If the main rope fails, a fall arrester grips a second rope and the whole robot hangs from it. This part joins the arrester to the top of the mast, and a catch pushes up on it with 12 kN.

The datum is the middle of the mast head's underside, with x across and z up. The head is a flat steel plate. Two 40 mm square struts meet it, their inner faces at x = ±145, spreading by 50 mm in 860 mm of fall. They also slope 43.6 degrees forward, away from this part's plane.

The arrester's fork is 100 mm wide, centred on x = 60, with a 6.5 mm slot. The slot's floor is at z = -64, and two M10 bolts cross it at x = 25 and 95, z = -44. The second rope runs through the arrester 12 mm ahead of this part's mid-plane. It works outdoors; 30 a year.

The catch should go into the mast by direct pressure, not through two bolts. So the part is an upright web whose lower edge sits on the floor of the fork's slot. At 6 mm it fits the 6.5 mm slot. 12 kN on 100 x 6 mm is 20 MPa, and the bolts only keep the arrester in place. But the rope pulls 12 mm ahead of the web, so a catch also bends it with 12 kN x 12 mm = 144 N m. Over the fork's width the section modulus is 100 x 6² / 6 = 600 mm³, which gives 240 MPa, and 260 MPa in all.

The web fills the space between the struts, 290 mm wide under the head, and is welded to the head and to both struts. Its sides follow the struts' spread for 26 mm only. Below that, their forward slope has carried them out of the web's plane and there is nothing to weld to. From there the outline tapers to x = ±115 at the lower edge, which still covers the fork's far side at x = 110.

S355 matches a part that must not fail: it yields at 355 MPa, where S235 would give way in a catch. Laser cutting gives the angled sides and both 11 mm holes in one step, and the plate is coated after welding.

The part in CadQuery (millimetres):

```python
"""Arrester plate. A web under the mast head, from one front strut to the other: a catch pulls the mast at its apex.

Drawn lying flat: y here is the brief's z, and the thickness runs along z.
"""

import math
import cadquery as cq

RAIL = 60
LIGHT = 40
CLEAR = {3: 3.4, 4: 4.5, 5: 5.5, 6: 6.6, 8: 9, 10: 11, 12: 13.5}
BOOM_Z = 2200
RAIL_X = 215
RAIL_TOP = BOOM_Z + RAIL / 2
MAST_Y = -2190
ROPE_X = 60
SAFETY_Y = MAST_Y + 44  # the safety rope hangs just ahead of the hoist rope
HEAD_Z = BOOM_Z + 890
MAST_TOP_X, MAST_TOP_Y, FRONT_FOOT_Y = 165, 32, -1340
FRONT_FOOT = cq.Vector(RAIL_X, FRONT_FOOT_Y, RAIL_TOP)
FRONT_LEG = cq.Vector(MAST_TOP_X, MAST_Y + MAST_TOP_Y, HEAD_Z) - FRONT_FOOT
ARRESTER_PLATE_H = 64
ARRESTER_PLATE_T = 6
ARRESTER = cq.Vector(ROPE_X, SAFETY_Y, HEAD_Z - ARRESTER_PLATE_H)
ARRESTER_BOLTS = ((-35, 20), (35, 20))

lean = -FRONT_LEG.x / FRONT_LEG.z
top, seam = MAST_TOP_X - LIGHT / 2 * math.hypot(1, lean), 26
half = [(top, 0), (top + lean * seam, -seam), (top - 30, -ARRESTER_PLATE_H)]
plate = (
    cq.Workplane("XY")
    .polyline([(-x, z) for x, z in half] + half[::-1])
    .close()
    .pushPoints([(ARRESTER.x + x, z - ARRESTER_PLATE_H) for x, z in ARRESTER_BOLTS])
    .circle(CLEAR[10] / 2)
    .extrude(ARRESTER_PLATE_T)
)

result = plate
```
